- Job: a fixed axle for a small bronze gear, which it must also keep from sliding off. It is fitted from the gear's side, after the gear is in place.
- Datum: the front face of an aluminium plate, distances positive toward the gear.
- Plate: 3.8 mm thick, with a plain 3.00 mm through hole. The edge of a motor's face covers about half of the hole at the back.
- Gear: bore 4.00 mm, 3.4 mm long overall, with 0.2 mm of end play wanted.
- A housing wall stands at 4.7 mm.
- Load: 26 N across the axle, centred at 2 mm. The gear turns at 2,250 rpm, greased.
- Quantity: 1,500 a year.

The motor behind the plate rules out a nut or a riveted end, and the wall leaves 4.7 mm in front. So the stud is a plain stepped pin, held in its hole by retaining compound.

The shank is 2.97 mm across, which leaves a film of 0.015 mm all round for the compound. At 3.6 mm long it stops 0.2 mm short of the motor. The step up to the journal seats on the plate and sets the depth.

The journal is 3.97 mm across, 0.03 mm under the gear's bore, and 3.6 mm long for the 0.2 mm of end play. A head 7 mm across and 0.7 mm thick retains the gear and ends at 4.3 mm, 0.4 mm from the wall.

Bending at the step is 26 x 2 = 52 N mm, or 20 MPa in the shank. Stainless 303 is enough, and turns easily. Shank and journal come from one chucking, so the gear's axis stays true to the hole.

The model, in build123d:

```python
"""Idler stud. Origin at the shoulder that seats on the plate."""

from build123d import *

LEAD_IN = 0.3
SPUR_W = 3
THRUST_X, THRUST_PROUD = -12.5, 0.15  # these two only feed CARRIER_X[0], which the stud doesn't use
CARRIER_X = (THRUST_X + THRUST_PROUD, 10.3)
PLATE_X = 6.5
GEAR_X = 10.8
BOND_PLAY = 0.03
STUD_SHANK = 3
STUD_D = 4
STUD_HEAD = (7, 0.7)
STUD_PLAY = 0.03
IDLER_PLAY = 0.1


def turned(profile):
    """A solid of revolution about z through (radius, z) points."""
    with BuildSketch(Plane.XZ) as section:
        Polygon(*profile, align=None)
    revolve(section.sketch, axis=Axis.Z)


STUD_JOURNAL = GEAR_X + SPUR_W + IDLER_PLAY - CARRIER_X[1]

shank, journal, length = (STUD_SHANK - BOND_PLAY) / 2, (STUD_D - STUD_PLAY) / 2, CARRIER_X[1] - PLATE_X - 0.2
head_r, top = STUD_HEAD[0] / 2, STUD_JOURNAL + STUD_HEAD[1]
with BuildPart() as stud:
    turned([(0, -length), (shank - LEAD_IN, -length), (shank, LEAD_IN - length), (shank, 0), (journal, 0),
            (journal, STUD_JOURNAL), (head_r, STUD_JOURNAL), (head_r, top), (0, top)])

result = stud.part
```
